Please design the sheet for a drone motor's core. Thirty-four identical sheets make one stack, which faces magnets 12 mm long and should match their length closely. That makes 102,000 sheets a year.

Measured from the axis: the stack slides over a column of 17.97 mm diameter, and a 2 mm dowel centred on a 9 mm radius sits half in the core. Twelve teeth point outward to 14 magnets whose inner faces lie at 20.75 mm radius. Run-out and play can use 0.21 mm of the gap, and a film on the pole faces 0.02 mm.

Each tooth carries a peak flux of about 61 µWb, alternating at 1,090 Hz, and holds 14 turns of wire 0.85 mm over its enamel. A 0.2 mm coat covers the slot walls. The wire is laid in through the gaps between the tooth tips. Torque on the whole core reaches 1.2 N m.

At 1,090 Hz eddy loss sets the thickness, so I take 0.35 mm M270-35A, the thinnest strip we stock; 34 sheets make 11.9 mm. At this number a progressive die is the clear choice, and it cuts every sheet alike.

The outside is 41 mm across. That leaves a gap of 0.25 mm, just over the 0.23 mm that can be used up.

A tooth 3.4 mm wide runs at 61 / (3.4 x 11.9) = 1.5 T. The yoke is 2.2 mm deep and carries half that flux, at about 1.2 T. The dowel's notch is cut behind a tooth, where the flux parts to either side.

Shoes 8.2 mm wide gather the flux and keep the wire on the tooth. About 2 mm stays open between them, enough for the coated edges and the wire. The bore of 18 mm leaves a bond line on the column.

The part in CadQuery (millimetres):

```python
"""Stator lamination."""

import math
import cadquery as cq

STATOR_BORE = 18.0
KEY_SEAT_D = 2.1
STATOR_D = 41.0
TEETH = 12
SHEET_T = 0.35
YOKE_R = 11.2
TOOTH_W = 3.4
SHOE_R, SHOE_W = 19.3, 8.2
SLOT_CORNER = 0.4
SLOT_END_R = STATOR_D / 2 + 0.3  # the slot runs out past the pole faces


def turned(point, angle):
    """A point of the plane, turned about the axis."""
    x, y = point
    c, s = math.cos(math.radians(angle)), math.sin(math.radians(angle))
    return (x * c - y * s, x * s + y * c)


def slot_corners():
    """One winding slot about +x, between two teeth and open between their shoes."""
    half = 180 / TEETH
    root = (YOKE_R - TOOTH_W / 2 * math.sin(math.radians(half))) / math.cos(math.radians(half))
    flank = [(root, TOOTH_W / 2), (SHOE_R, TOOTH_W / 2), (SHOE_R, SHOE_W / 2), (SLOT_END_R, SHOE_W / 2)]
    side = [turned(corner, -half) for corner in flank]
    return side + [(x, -y) for x, y in reversed(side)]


def winding_slot():
    return (
        cq.Workplane("XY")
        .polyline(slot_corners())
        .close()
        .extrude(SHEET_T)
        .edges("|Z")
        .edges("not >X")
        .fillet(SLOT_CORNER)
    )


sheet = cq.Workplane("XY").circle(STATOR_D / 2).circle(STATOR_BORE / 2).extrude(SHEET_T)
key_seat = cq.Workplane("XY").center(STATOR_BORE / 2, 0).circle(KEY_SEAT_D / 2).extrude(SHEET_T)
sheet = sheet.cut(key_seat)

slot = winding_slot()
for i in range(TEETH):
    sheet = sheet.cut(slot.rotate((0, 0, 0), (0, 0, 1), (i + 0.5) * 360 / TEETH))

result = sheet
```
